- Front cover over a cleaning robot's electronics; 300 a year, little tooling money.
- Datum: floor under the drive axle. Room: 300 mm to each side, 720 ahead, 375 to 705 up. Its edges follow a plastic tank that varies by a few millimetres.
- Fixings: M4 nuts on a steel shelf at 220 to each side, 496 ahead, 600 up, and on the centreline 684 ahead, 408 up.
- A lidar, 103 across, stands 604 ahead from 584 to 656 up, and must see at least 220°. Its foot is screwed through the cover to the shelf, top 577 up, by two M5 screws 34 to each side, 548 ahead. Its 5 mm lead runs back on the centreline, 598 up.
- A depth sensor looks out 165 to the right, 654 up, through 94 × 32 mm.
- A twin sonar, eyes 16 mm at 22 pitch, faces ahead 517 up. Each flank carries two sonar housings, 398 ahead, 655 up and 418 ahead, 486 up; screws 88 apart.
- A lamp is stuck on each side of the nose. Its lead passes the cover 198 to the side, 613 ahead, 428 up, through a 6 mm hole.
- Splashes and knocks.

A large, thin shell at 300 a year suits vacuum forming: one tool, ABS sheet of 6 mm drawn down to about 3, then routed and drilled.

It is formed nose first. The flanks close in by 3° toward the nose, and the form lies 3° off level in its tool, so flanks and recess floor all release.

The lidar stands in a recess with its floor 580 mm up. The back wall sweeps rearward by 25° on each side, so the lidar sees about 26° behind square both ways, some 232° in all. A niche in the middle makes room for its back and plug. The lead leaves through a 12 mm hole in the niche's back wall. Left open, that hole would leave 3.5 mm all round the 5 mm lead and let splashes in to the electronics, so a split rubber grommet closes it, with a 5 mm bore and a groove for the 3 mm wall. Its flanges are at most 18 mm across, since the bend to the floor begins 10 mm below the hole's middle, and its slit faces down.

The front sonar sits in a flared dimple. The depth sensor gets a routed slot, and each flank housing a 12 mm cable hole and two screw holes.

The edges stop 3 mm short of the tank, which hides its variation. Only the steel shelf holds the cover.

The model, in build123d:

```python
"""Lower nose."""

import functools
import math
from build123d import *

SIDES = (1, -1)  # left, right
CLEAR = {3: 3.4, 4: 4.5, 5: 5.5, 6: 6.6, 8: 9, 10: 11, 12: 13}  # clearance holes
TAPER, LEAN = 3, 8  # the flanks close in toward the nose; the nose leans back
NOSE_PLAN = (275, -688, 320, 140, 300, 30, TAPER)  # at BEVEL_TOP
SEAM_Z = 686
SLANT, SHELF, KNEE_R = 69, 9, 110  # the bevel's slope down the flank and round the nose, and the bend between
BEVEL_TOP = 380
BEVEL_FRONT_Y = -273
COVER_WALL, COVER_GAP = 3, 3
RECESS_Z, NICHE_Y = 580, -505
WALL_X, WALL_Y, WALL_SWEEP = 78, -562, 25  # the recess's back wall, at the mouth of the niche
LIDAR_Y = -604
LIDAR_FOOT_T = 4
SLIT, SLIT_X, SLIT_Z = (94, 32), -165, 654  # the oblong window in that wall
DIMPLE_Z, DIMPLE_Y = 517, -655
LOWER_DRAW = 3
POD_SCREWS = 88
EYE_D = 16
EYE_PITCH = 22
POD_AT = ((-398, 655), (-418, 486))
LAMP_AT = (186, -600, 428)
LAMP_TURN = 44
NOSE_SCREW_Z = 408
EAR_X = 220
EAR_Z = 600
CABLE_HOLE, LAMP_HOLE = 12, 6  # for a sensor's lead and a lamp's; a split grommet closes the lidar's


def sin(angle):
    return math.sin(math.radians(angle))


def cos(angle):
    return math.cos(math.radians(angle))


def tan(angle):
    return math.tan(math.radians(angle))


def outline(*corners):
    """A closed outline through (u, v) corners; a third number rounds that corner."""
    with BuildSketch() as sketch:
        Polygon(*[c[:2] for c in corners], align=None)
        for u, v, radius in (c for c in corners if len(c) == 3):
            fillet(sketch.vertices().sort_by_distance((u, v, 0))[0], radius)
    face = sketch.sketch.face()
    return face if face.normal_at().Z > 0 else -face


def plan(sizes, inset=0):
    """The body seen from above: two flanks, a round nose and a flat rear."""
    half, nose, nose_r, corner_r, rear, rear_r, taper = sizes
    half, nose, nose_r, rear = half - inset / cos(taper), nose + inset, nose_r - inset, rear - inset
    hub, k = nose + nose_r, tan(taper)
    abreast = half + k * hub
    run = (k * abreast + math.sqrt(nose_r**2 * (1 + k * k) - abreast**2)) / (1 + k * k)
    x, y = abreast - k * run, hub - run
    with BuildSketch() as sketch:
        with BuildLine():
            Polyline((x, y), (half + k * rear, rear), (-half - k * rear, rear), (-x, y))
            ThreePointArc((-x, y), (0, nose), (x, y))
        make_face()
        fillet(sketch.vertices().group_by(Axis.Y)[0], corner_r - inset)
        fillet(sketch.vertices().group_by(Axis.Y)[-1], rear_r - inset)
    return sketch.sketch.face()


def across(face, half=400):
    """A side view in (y, z), drawn out to both sides."""
    return Solid.extrude(Plane.YZ.offset(-half) * face, (2 * half, 0, 0))


def creases(shape, z0=-1000, z1=2000):
    """The edges between z0 and z1 at which two faces meet at an angle."""
    faces = {}
    for face in shape.faces():
        for edge in face.edges():
            faces.setdefault(edge, []).append(face)
    return [e for e, two in faces.items() if len(two) == 2 and z0 < (e @ 0.5).Z < z1 and two[0].normal_at(e @ 0.5).get_angle(two[1].normal_at(e @ 0.5)) > 3]


def both_sides(*corners):
    """An outline that is symmetric about its second axis, from the corners of one side."""
    return outline(*corners, *[(-c[0], *c[1:]) for c in reversed(corners)])


def rod(d, start, end):
    start, end = Vector(start), Vector(end)
    return Solid.make_cylinder(d / 2, (end - start).length, Plane(start, z_dir=end - start))


def spot(at, normal):
    """A place whose z points along normal: for a screw, toward its head."""
    return Plane(at, z_dir=normal).location


def on(carriers, places):
    """Every place of a piece, on every copy of it."""
    return [carrier * place for carrier in carriers for place in places]


def holes(places, d, depth=8):
    """Cutters that reach depth to either side of each place."""
    return [place * rod(d, (0, 0, -depth), (0, 0, depth)) for place in places]


def facing(y, z, x=0):
    """A plane that looks forward."""
    return Plane((x, y, z), x_dir=(1, 0, 0), z_dir=(0, -1, 0))


def slant_y(z, at_seam=BEVEL_FRONT_Y):
    """Where the tank's slanting front lies at height z."""
    return at_seam + (z - SEAM_Z) / tan(SLANT)


def nose_y(z):
    return NOSE_PLAN[1] + (z - BEVEL_TOP) * tan(LEAN)


def wall_y(x):
    return WALL_Y + (abs(x) - WALL_X) * tan(WALL_SWEEP)


def flank(side, y, z):
    """On a nose cover's flat flank, looking out."""
    x = NOSE_PLAN[0] + (y - (z - BEVEL_TOP) * tan(LEAN)) * tan(TAPER)
    return Plane((side * x, y, z), x_dir=(sin(TAPER), side * cos(TAPER), 0), z_dir=(side, -tan(TAPER), tan(TAPER) * tan(LEAN)))


def recess_wall(x, z):
    side = math.copysign(1, x)
    return Plane((x, wall_y(x), z), x_dir=(cos(WALL_SWEEP), side * sin(WALL_SWEEP), 0), z_dir=(side * sin(WALL_SWEEP), -cos(WALL_SWEEP), 0))


FRONT = (0, -1, 0)
LEFT = (1, 0, 0)
NOSE_SCREW = Plane((0, nose_y(NOSE_SCREW_Z), NOSE_SCREW_Z), x_dir=(1, 0, 0), z_dir=(0, -cos(LEAN), sin(LEAN)))
PODS = [flank(s, y, z).location for s in SIDES for y, z in POD_AT]
POD_HOLES = [Pos(s * POD_SCREWS / 2, 0, 0) for s in SIDES]
EYES = [Pos(s * EYE_PITCH / 2, 0, 0) for s in SIDES]
DIMPLE = facing(DIMPLE_Y, DIMPLE_Z).location
EARS = [recess_wall(s * EAR_X, EAR_Z) for s in SIDES]
SLIT_CUT = Plane((SLIT_X, wall_y(SLIT_X), SLIT_Z), x_dir=LEFT, z_dir=(0, -cos(LOWER_DRAW), sin(LOWER_DRAW)))
LIDAR = Pos(0, LIDAR_Y, RECESS_Z)
FOOT_SCREWS = [Pos(s * 34, 56, 0) for s in SIDES]
LIDAR_CABLE = spot((0, NICHE_Y - LIDAR_Y, LIDAR_FOOT_T + 14), FRONT)


def lamp_plane(side):
    out = Vector(side * sin(LAMP_TURN), -cos(LAMP_TURN), 0)
    along = Vector(side * cos(LAMP_TURN), sin(LAMP_TURN), tan(SHELF))
    return Plane((side * LAMP_AT[0], *LAMP_AT[1:]), x_dir=along, z_dir=out)


def ahead(at_seam, nose, z_nose, radius, gap=0):
    """The side view of all that lies ahead of and above one edge of the bevel."""
    at_seam, z_nose = at_seam - gap / sin(SLANT), z_nose + gap / cos(SHELF)
    knee = (z_nose - tan(SHELF) * nose - SEAM_Z + tan(SLANT) * at_seam) / (tan(SLANT) - tan(SHELF))
    return outline((slant_y(1400, at_seam), 1400), (knee, z_nose + tan(SHELF) * (knee - nose), radius - gap), (-900, z_nose + tan(SHELF) * (-900 - nose)), (-900, 1400))


def nose_side(gap=0):
    return ahead(BEVEL_FRONT_Y, NOSE_PLAN[1], BEVEL_TOP, KNEE_R, gap)


def nose_column(inset=0):
    """The leaning column from which the cover is cut."""
    up = Vector(0, tan(LEAN), 1)
    return Solid.extrude(Pos(Vector(0, 0, BEVEL_TOP) - up * 100) * plan(NOSE_PLAN, inset), up * 1000)


def dent(floor, width, height, radius, flare, depth, inset, top_flare=None):
    """A pocket with flaring walls and a rounded floor, or its back when inset is the cover's wall."""
    slope, top_slope = tan(flare), tan(top_flare or flare)
    with BuildPart() as pocket:
        for level in (-inset, depth - inset):
            more, top = (level * k + inset * math.hypot(1, k) for k in (slope, top_slope))
            with BuildSketch(floor.offset(level)), Locations((0, (top - more) / 2)):
                if width == height == 2 * radius:
                    Circle(radius + more)
                else:
                    RectangleRounded(width + 2 * more, height + more + top, radius + more)
        loft(ruled=True)
        fillet(pocket.faces().sort_by(Axis(floor.origin, floor.z_dir))[0].edges(), 3 + inset)
    return pocket.part


@functools.cache
def lower_nose_form(inset=0):
    """The lower cover as formed, before it is trimmed: its outside, or with inset the tool under it."""
    with BuildPart() as recess:
        with BuildSketch(Plane.XY.offset(RECESS_Z - 30)):
            add(both_sides((400, -800), (400, wall_y(400)), (WALL_X, WALL_Y, 16), (WALL_X - 22, NICHE_Y, 30)))
            offset(amount=inset, kind=Kind.INTERSECTION)
        extrude(amount=250)
        split(bisect_by=Plane.XY.offset(RECESS_Z - inset))
        fillet([e for e in creases(recess.part, 500, 650) if abs((e @ 0.5).X) < 390 and (e @ 0.5).Y > -700], 8 + inset)
    with BuildPart() as body:
        add(nose_column(inset))
        add(across(outline((-800, BEVEL_TOP + 3), (-250, BEVEL_TOP - 60), (-250, SEAM_Z + 40), (-800, SEAM_Z + 40))), mode=Mode.INTERSECT)
        add(recess.part, mode=Mode.SUBTRACT)
        add(dent(facing(DIMPLE_Y, DIMPLE_Z), 66, 28, 12, 50, 22, inset), mode=Mode.SUBTRACT)
        fillet([e for e in creases(body.part, BEVEL_TOP, SEAM_Z) if (e @ 0.5).Y < -300], 7 - inset)
    return body.part


def lamp_leads():
    """Where each lamp's lead passes the cover, behind the middle of its strip."""
    return [lamp_plane(s).offset(17.4).location for s in SIDES]


with BuildPart() as piece:
    add(lower_nose_form())
    add(lower_nose_form(COVER_WALL), mode=Mode.SUBTRACT)
    add(across(nose_side(COVER_GAP)), mode=Mode.INTERSECT)
    split(bisect_by=Plane((0, BEVEL_FRONT_Y, SEAM_Z), z_dir=(0, sin(LOWER_DRAW), cos(LOWER_DRAW))), keep=Keep.BOTTOM)
    with BuildSketch(SLIT_CUT):
        SlotOverall(*SLIT)
    extrude(amount=32, both=True, mode=Mode.SUBTRACT)
    add(holes(on([DIMPLE], EYES), EYE_D + 0.5) + holes([*PODS, LIDAR * LIDAR_CABLE], CABLE_HOLE, 5) + holes(lamp_leads(), LAMP_HOLE, 15), mode=Mode.SUBTRACT)
    add(holes([*on(PODS, POD_HOLES), *[ear.location for ear in EARS], NOSE_SCREW.location], CLEAR[4], 5), mode=Mode.SUBTRACT)
    add(holes(on([LIDAR], FOOT_SCREWS), CLEAR[5], 5), mode=Mode.SUBTRACT)

result = piece.part
```
